The lid of a motor's encoder housing must keep water out to IP67, and it comes off for service. The seal lies in a rebate 1.6 mm deep and 1.1 mm wide round the housing's opening, and the flat lid closes on top. A lip on the lid stands 0.15 mm inside the opening.

The opening is a circle of 16.7 mm radius, joined at the top by a channel 13 mm wide that reaches 23.2 mm from the circle's centre. Its inward corners are rounded to 2.5 mm and the channel's outer corners to 2 mm. Both faces are plastic as moulded, so the gap varies along the seal. Four small screws in plastic do the clamping. Inside it gets to about 90 °C, with some oil mist outside. 100,000 a year.

Nitrile rubber suits the oil and the temperature. The outline is not round, so I mould the seal to shape as a closed loop, its middle line 0.55 mm outside the opening's edge. A straight cord would need a glued joint and would spring out of the 2 mm corners.

The section is an oval, 1 mm wide and 2 mm high. In the 1.6 mm rebate it is squeezed by 0.4 mm, or a fifth. A round 1 mm cord squeezed by a fifth has only 0.2 mm to give, which uneven mouldings could use up.

Between the rebate's wall and the lid's lip there is 1.25 x 1.6 = 2.0 mm² of room for 1.57 mm² of rubber. It can bulge sideways without locking solid, which spares the small screws. The mould parts at the middle of the section's height, so no flash lies on the two sealing faces.

The model, in CadQuery:

```python
"""Lid seal."""

import math

import cadquery as cq

CORD = 1
LID_SEAL_H = 2
ROOM_R = 16.7
CHANNEL_W = 13
CHANNEL_TOP = 23.2

grow = CORD / 2 + 0.05
room_r = ROOM_R + grow
half_w = CHANNEL_W / 2 + grow
top = CHANNEL_TOP + grow
neck_r = 2.5 - grow
corner_r = 2 + grow

# centre of the neck fillet, and where it meets the round room
neck_x = half_w + neck_r
neck_y = math.sqrt((room_r + neck_r) ** 2 - neck_x**2)
meet_x = neck_x * room_r / (room_r + neck_r)
meet_y = neck_y * room_r / (room_r + neck_r)

# The encoder's round room with the wire channel above it.
path = (
    cq.Workplane("XY")
    .moveTo(half_w, neck_y)
    .lineTo(half_w, top - corner_r)
    .tangentArcPoint((half_w - corner_r, top), relative=False)
    .lineTo(-half_w + corner_r, top)
    .tangentArcPoint((-half_w, top - corner_r), relative=False)
    .lineTo(-half_w, neck_y)
    .tangentArcPoint((-meet_x, meet_y), relative=False)
    .threePointArc((0, -room_r), (meet_x, meet_y))
    .tangentArcPoint((half_w, neck_y), relative=False)
    .close()
)

result = (
    cq.Workplane("XZ", origin=(half_w, neck_y, 0))
    .ellipse(CORD / 2, LID_SEAL_H / 2)
    .sweep(path)
)
```
